The elbow end of a robot's forearm has a bolted metal joint with screw heads and edges that catch leaves and collect soil. We need a cover for it, 40 a year. It carries no load, but must stay put without screws of its own.

Datum: the end of the forearm tube, with x along the tube.
- Tube: 25 mm square, starting at x = 0.
- Joint block: 25 mm square, from x = -6 to 0.
- Elbow fork: its flat back is at x = -6, 43.5 mm wide and 30 mm deep.
- M3 cap screws at x = 8 and 30, on the middle of two opposite faces (those square to the fork's depth). Their heads are 5.5 mm across and 3 mm high, sit on the tube, and are fitted after the cover.
- Cable port: 16 mm hole at x = 19 in a side face, lined by a rubber bush with an 18 mm collar.

The cover slides on along the tube. It will meet drips, foliage and 45 °C.

What holds the cover is already there. The four screw heads pass through 5.9 mm holes and sit on the tube, so they pin the cover without clamping it, and the cable bush does the same on the side. The joint stays metal to metal.

The bore is 25.4 mm square, for an easy slide over tube and block, and the wall is 2 mm. It runs from 0.3 mm short of the fork, so it can't hold the joint open, to x = 36, just past the second pair of screws.

Raised bosses, 2.5 mm high, stand round the screw heads and leave them 1.7 mm below the rim, where leaves can't hook on them. Near the fork the cover flares to 43.5 mm, the width of the fork's flat back. A shallow seat takes the bush's collar.

PA12 printing suits this many small features at forty a year.

CAD program (build123d, mm):

```python
"""Forearm socket. Here x starts at the elbow's axis, so the tube's end, x = 0 in the brief, is at x = 38; z runs along the fork's depth."""

from build123d import *

SIDES = (-1, 1)  # below, above
LEAD_IN = 0.5
UP = (0, 0, 1)
FORE = (1, 0, 0)
LARGE = dict(length=58.5, width=33.5, thick=44, head=13.75, horn=26, proud=2.6, screw=2.5, circle=22, sides=((-4, -36), 16), foot=(16, 16), corners=((10.5, -41.5), 27))
ARM_TUBE = 25
FORK_PLAY = 0.3  # the fork slips over the elbow servo's horns, and its screws draw it up
ELBOW_FORK = dict(span=LARGE["thick"] + 2 * LARGE["proud"] + FORK_PLAY, reach=32, half=15, t=3, servo=LARGE, screws=(16, 12), screw=2.5, port=0, eye=12)
SOCKET_WALL = 2
FORE_TUBE_X = (38, 430)
SOCKET_DEEP = (36, 44)
SOCKET_BOLTS = (8, 30)
TUBE_PORT = (19, 16)
SOCKET_BORE = ARM_TUBE + 0.4
SOCKET = SOCKET_BORE + 2 * SOCKET_WALL
SOCKET_SHORT, SOCKET_BOSS = 0.3, (8, 2.5)  # the socket ends short of the fork, and a boss stands round each screw's head


def facing(at, way=UP, x=None):
    """A place at a point, with its z along way."""
    return Plane(origin=at, z_dir=way, x_dir=x).location


def on(points, z, way=UP):
    """Places on a level face."""
    return [facing((*p, z), way, FORE) for p in points]


def beside(points, y, side):
    """Places on a face that looks to one side; the points are (x, z)."""
    return [facing((x, y, z), (0, side, 0), FORE) for x, z in points]


def about(size, middle=0):
    return (middle - size / 2, middle + size / 2)


def block(x, y, z, mode=Mode.ADD):
    with Locations((min(x), min(y), min(z))):
        Box(abs(x[1] - x[0]), abs(y[1] - y[0]), abs(z[1] - z[0]), align=Align.MIN, mode=mode)


def holes(d, depth, places):
    """Holes that go in against each place's z."""
    with Locations(*places):
        Cylinder(d / 2, depth, align=(Align.CENTER, Align.CENTER, Align.MAX), mode=Mode.SUBTRACT)


def outline(*points, mode=Mode.ADD):
    """A polygon in a sketch, whichever way round its points go."""
    area = sum(a[0] * b[1] - b[0] * a[1] for a, b in zip(points, points[1:] + points[:1]))
    return Polygon(*(points if area > 0 else points[::-1]), align=None, mode=mode)


ELBOW_HEAD = FORE_TUBE_X[0] - ELBOW_FORK["reach"]
CAP_HEAD = {2: 3.8, 2.5: 4.5, 3: 5.5, 4: 7, 5: 8.5, 6: 10}  # ISO 4762
floor = FORE_TUBE_X[0]
way = 1
deep = SOCKET_DEEP[0]
head = ELBOW_HEAD
width = ELBOW_FORK["span"] - 6

mouth, end = floor + way * deep, floor - way * (head - SOCKET_SHORT)
screws = [at for s in SIDES for at in on([(floor + way * x, 0) for x in SOCKET_BOLTS], s * SOCKET / 2, (0, 0, s))]
with BuildPart() as socket:
    block((end, mouth), about(SOCKET), about(SOCKET))
    fillet(socket.edges().filter_by(Axis.X), 1.5)
    with BuildSketch():  # flares to the width of the fork's flat back
        half = [(end, width / 2), (end + way * 3, width / 2), (floor + way * 5, SOCKET / 2)]
        outline(*half, *((x, -y) for x, y in half[::-1]))
    extrude(amount=SOCKET / 2 - 1.5, both=True)
    for x in SOCKET_BOLTS:  # bands
        block(about(8, floor + way * x), about(SOCKET + 1), about(SOCKET + 1))
    with Locations(*screws):
        Cone(SOCKET_BOSS[0] / 2 + 1, SOCKET_BOSS[0] / 2, SOCKET_BOSS[1], align=(Align.CENTER, Align.CENTER, Align.MIN))
    block((end, mouth), about(SOCKET_BORE), about(SOCKET_BORE), Mode.SUBTRACT)
    chamfer(socket.faces().filter_by(Axis.X).sort_by(Axis.X)[-1 if way > 0 else 0].inner_wires()[0].edges(), LEAD_IN)
    holes(CAP_HEAD[3] + 0.4, SOCKET_BOSS[1] + SOCKET_WALL, [at * Pos(0, 0, SOCKET_BOSS[1]) for at in screws])
    port = beside([(floor + way * TUBE_PORT[0], 0)], SOCKET / 2, 1)
    holes(TUBE_PORT[1], SOCKET_WALL, port)
    with Locations(*port):
        Cylinder(TUBE_PORT[1] / 2 + 1.2, 1, align=(Align.CENTER, Align.CENTER, Align.MIN), mode=Mode.SUBTRACT)  # seat of the bush's collar

result = socket.part
```
